A servo motor's rear bracket carries the rear bearing and the encoder. Datum: joint face on the frame z = 0, z rearward, angles from +x toward the top.

- Frame: 56 bore, 60 square outside with grooved corners; leads enter by a 13 wide notch at its top.
- Bearing 12 x 28 x 8, from z = -4.6 to 3.4, loaded 105 N across. Its outer ring must slide but not creep round. Behind it go a wave washer, 1.4 high when pressed, and a 0.2 shim.
- Encoder carrier: 21.96 spigot, 1.6 long, foot at z = 7; M2.5 screws at radius 21.3, at 22°, 150° and 270°.
- Cap: 54 bore, gasket on z = 5; M3 screws at radius 30.8, at 60° and every 90°.
- M3 tie screws at radius 30.8, at 30° and every 90°, heads 5.5 x 3, below the gasket.
- Earth tag, M4, in front at radius 21.3 and 335°.
- Outlet: two M2 screws from the top, x = ±7.3, z = 2.5.
- 60,000 a year.

So many bosses, bays and notches on one small plate call for die casting, in A380. The faces that must run true are then turned in one holding: the 55.96 spigot, the 28 mm bearing seat and the 22 mm register for the encoder.

The seat runs from z = -5 to 5, deep enough for bearing, washer and shim. A groove 30.5 across and 2 wide lies at the bearing's middle. A 1.5 mm O-ring in it is squeezed to 1.25, or 17 %, which holds the outer ring against creep and still lets it slide.

Tie screw heads sit at z = 1.8, so their tops stay 0.2 below the gasket face. Their notches open to the corner, where sealant can fill them flush. Bays 3.5 deep between the screw ribs keep the casting's walls even. A gap at the top of the spigot lets the leads in. The earth boss is spot-faced to 8.5 mm for bare contact.

The part in CadQuery (millimetres):

```python
"""Rear bracket."""

import math
import cadquery as cq

SIDE = 60
BRACKET_AT = 87
RELIEF_R, LOBE_R = 5.25, 3  # corner grooves that clear M5 socket heads, and their edges
SEAM = 0.3  # edge break at the joints of the housing
LEAD_IN = 0.4
STOCK = 0.5  # machining stock on the casting
DRAFT, CORE_DRAFT, CORE_ROUND = 1.5, 3, 0.6
LOBE_CIRCLE_R = 30.8  # tie screws and cap screws take the eight lobes in turn
TIE_ANGLE, CAP_ANGLE = 30, 60
M3_CLEAR = 3.4
PITCH = {2: 0.4, 2.5: 0.45, 3: 0.5, 4: 0.7}
SPIGOT_L, SPIGOT_PLAY = 3, 0.04
BOLT_R = 35
BOSS_R = 3
REAR_BEARING, REAR_BEARING_AT = (12, 28, 8), 82.4
CREEP_GROOVE_D = 30.5
CREEP_GROOVE_W = 2
STATOR_D = 56
LEAD_WAY_W = 13
BRACKET_T, BRACKET_PARTING = 5, 1
CAP_PILOT_D, CAP_PILOT_H = 54, 2
REAR_HUB_R, REAR_HUB_L, REAR_POCKET, POCKET_R = 17.2, 5, 3.5, 24.8
TIE_SEAT, TIE_NOTCH_R = 1.8, 3.1  # under the sealant
CARRIER_PILOT_D = 22
EARTH_R, EARTH_ANGLE, EARTH_BOSS, EARTH_BOSS_W = 21.3, 335, 0.9, 7.6
EARTH_SEAT, EARTH_SEAT_D = 0.5, 8.5  # spot-faced, and masked against the paint
CARRIER_SCREW_R, CARRIER_SCREWS = 21.3, (22, 150, 270)
OUTLET_SCREW_X, OUTLET_SCREW_AT, OUTLET_THREAD = 7.3, 89.5, 4.8


def polar(radius, angle):
    return radius * math.cos(math.radians(angle)), radius * math.sin(math.radians(angle))


def polar_location(radius, angle):
    """A place on this circle, turned along with it."""
    return cq.Location((*polar(radius, angle), 0), (0, 0, 1), angle)


def lean(depth, angle):
    """How far a face with this draft moves over this depth."""
    return depth * math.tan(math.radians(angle))


def half_section(*points):
    """A closed outline of (radius, z), to be revolved about z."""
    return cq.Workplane("XZ").polyline(points).close()


def tapped_hole(d, thread):
    """The room of a blind tapped hole that runs from z = 0 down."""
    core, deep = (d - PITCH[d]) / 2, thread + 2 * PITCH[d]
    return half_section((0, 1), (d / 2, 1), (d / 2, -thread), (core, -thread), (core, -deep), (0, -deep - lean(core, 20))).revolve()


def body_outline(z, inset):
    """The section that flange, frame, bracket and cap share, drawn in by the inset."""
    wall = polar(BOLT_R, 45)[0] - RELIEF_R - inset
    half, lobe, relief = SIDE / 2 - inset, LOBE_R - inset, RELIEF_R + inset
    corner = [(half, wall - lobe), (half - lobe, wall), (wall + relief, wall),
              (wall, wall + relief), (wall, half - lobe), (wall - lobe, half)]
    outline = cq.Workplane("XY", origin=(0, 0, z)).moveTo(half, lobe - wall)
    for c, s in ((1, 0), (0, 1), (-1, 0), (0, -1)):
        p = [(c * x - s * y, s * x + c * y) for x, y in corner]
        outline = (
            outline.lineTo(*p[0]).tangentArcPoint(p[1], relative=False)
            .lineTo(*p[2]).tangentArcPoint(p[3], relative=False)
            .lineTo(*p[4]).tangentArcPoint(p[5], relative=False)
        )
    return outline.close().val()


def cored(sketch, z, depth):
    """The room of a die's core: it has this outline at z, and widens over the depth below."""
    rooms = []
    for face in sketch.reset().faces().vals():
        wire = face.outerWire()
        wide = wire.offset2D(lean(depth, CORE_DRAFT), "intersection")[0]
        rooms.append(cq.Solid.makeLoft([wire.translate(cq.Vector(0, 0, z)), wide.translate(cq.Vector(0, 0, z - depth))]))
    return cq.Workplane(obj=cq.Compound.makeCompound(rooms))


def tie_notch():
    """Room for a tie screw's head, open to the bracket's corner."""
    x, y = polar(LOBE_CIRCLE_R, TIE_ANGLE)
    dx, dy = polar(4, 45)
    return (
        cq.Workplane("XY", origin=(0, 0, TIE_SEAT))
        .center(x + dx, y + dy)
        .slot2D(2 * 4 + 2 * TIE_NOTCH_R, 2 * TIE_NOTCH_R, 45)
        .extrude(BRACKET_T + CAP_PILOT_H + STOCK - TIE_SEAT, taper=-CORE_DRAFT)
    )


def bracket_casting():
    hub_end, spigot_end, back = -REAR_HUB_L - STOCK, -SPIGOT_L - STOCK, BRACKET_T + CAP_PILOT_H + STOCK
    low, high = lean(BRACKET_PARTING - SEAM, DRAFT), lean(BRACKET_T - BRACKET_PARTING - SEAM, DRAFT)
    casting = cq.Workplane(obj=cq.Solid.makeLoft([
        body_outline(-STOCK, low + SEAM + STOCK),
        body_outline(SEAM, low),
        body_outline(BRACKET_PARTING, 0),
        body_outline(BRACKET_T - SEAM, high),
        body_outline(BRACKET_T + STOCK, high + SEAM + STOCK),
    ], True))
    # hub, spigot for the frame and pilot for the cap
    casting = casting.union(
        half_section((0, back), (CAP_PILOT_D / 2 + 0.3, back), (CAP_PILOT_D / 2 + STOCK, BRACKET_T + STOCK), (STATOR_D / 2 + STOCK, -STOCK),
                     (STATOR_D / 2 + 0.3, spigot_end), (POCKET_R, spigot_end), (REAR_HUB_R + 1, hub_end), (0, hub_end)).revolve()
    )
    # room for the leads, with its gap in the spigot
    lead_room = (
        cq.Sketch()
        .circle(POCKET_R + 0.5)
        .push([(0, POCKET_R)]).rect(LEAD_WAY_W, 7).reset()
        .circle(REAR_HUB_R - 0.2, mode="s")
        .push([polar_location(EARTH_R, EARTH_ANGLE)]).rect(4 * BOSS_R, EARTH_BOSS_W, mode="s").reset()
        .clean()
    )
    casting = casting.cut(cored(lead_room, SEAM, SEAM + EARTH_BOSS))
    lower_room = (
        cq.Sketch()
        .circle(POCKET_R + 0.7)
        .push([(0, POCKET_R)]).rect(LEAD_WAY_W + 0.4, 7.4).reset()
        .clean()
    )
    depth = -EARTH_BOSS - hub_end
    hub = half_section((0, -EARTH_BOSS), (REAR_HUB_R - 0.4, -EARTH_BOSS),
                       (REAR_HUB_R - 0.4 - lean(depth, CORE_DRAFT), hub_end), (0, hub_end)).revolve()
    casting = casting.cut(cored(lower_room, -EARTH_BOSS, depth).cut(hub))
    # bays between the ribs that take the screws
    bays = (
        cq.Sketch()
        .circle(POCKET_R)
        .circle(REAR_HUB_R + 0.2, mode="s")
        .push([(0, POCKET_R)]).rect(SIDE, 6.8, mode="s").reset()  # stock for the outlet's screws
        .push([polar_location(CARRIER_SCREW_R, angle) for angle in CARRIER_SCREWS])
        .rect(4 * BOSS_R, 2 * BOSS_R + 0.6, mode="s").reset()
        .push([polar_location(EARTH_R, EARTH_ANGLE)]).rect(4 * BOSS_R, EARTH_BOSS_W + 0.6, mode="s").reset()
        .clean()
        .vertices().fillet(0.8)
    )
    casting = casting.cut(cored(bays, REAR_POCKET, REAR_POCKET - SEAM).faces(">Z").edges().fillet(CORE_ROUND))
    for angle in (0, 90, 180, 270):
        casting = casting.cut(tie_notch().rotate((0, 0, 0), (0, 0, 1), angle))
    return casting


CREEP_Z = REAR_BEARING_AT + REAR_BEARING[2] / 2 - BRACKET_AT

seat_r, spigot_r = REAR_BEARING[1] / 2, (STATOR_D - SPIGOT_PLAY) / 2
pilot_r, back, bore_r = (CAP_PILOT_D - 2 * SPIGOT_PLAY) / 2, BRACKET_T + CAP_PILOT_H, CARRIER_PILOT_D / 2
bracket = bracket_casting().intersect(
    half_section((SIDE, 0), (spigot_r, 0), (spigot_r, LEAD_IN - SPIGOT_L), (spigot_r - LEAD_IN, -SPIGOT_L), (EARTH_R, -SPIGOT_L),
                 (EARTH_R, -REAR_HUB_L), (seat_r + LEAD_IN, -REAR_HUB_L), (seat_r, LEAD_IN - REAR_HUB_L), (seat_r, BRACKET_T),
                 (bore_r, BRACKET_T), (bore_r, back), (pilot_r - LEAD_IN, back), (pilot_r, back - LEAD_IN), (pilot_r, BRACKET_T),
                 (SIDE, BRACKET_T)).revolve()
)
bracket = bracket.cut(cq.Workplane().polarArray(LOBE_CIRCLE_R, TIE_ANGLE, 360, 4).circle(M3_CLEAR / 2).extrude(TIE_SEAT))
bracket = bracket.cut(cq.Workplane().polarArray(LOBE_CIRCLE_R, CAP_ANGLE, 360, 4).circle(3 / 2).extrude(BRACKET_T))  # M3
bracket = bracket.cut(
    cq.Workplane().pushPoints([polar(CARRIER_SCREW_R, angle) for angle in CARRIER_SCREWS]).circle(2.5 / 2).extrude(back, both=True)  # M2.5
)
earth = cq.Workplane("XY", origin=(*polar(EARTH_R, EARTH_ANGLE), -EARTH_SEAT))
bracket = bracket.cut(earth.circle(EARTH_SEAT_D / 2).extrude(-REAR_HUB_L))
earth = cq.Workplane("XY", origin=(*polar(EARTH_R, EARTH_ANGLE), -EARTH_SEAT))
bracket = bracket.cut(earth.circle(4 / 2).extrude(EARTH_SEAT + back))  # M4
bracket = bracket.cut(
    cq.Workplane("XY", origin=(0, 0, CREEP_Z)).circle(CREEP_GROOVE_D / 2).extrude(CREEP_GROOVE_W / 2, both=True)
)
for way in (-1, 1):
    bracket = bracket.cut(
        tapped_hole(2, OUTLET_THREAD)
        .rotate((0, 0, 0), (1, 0, 0), -90)
        .translate((way * OUTLET_SCREW_X, SIDE / 2, OUTLET_SCREW_AT - BRACKET_AT))
    )

result = bracket
```
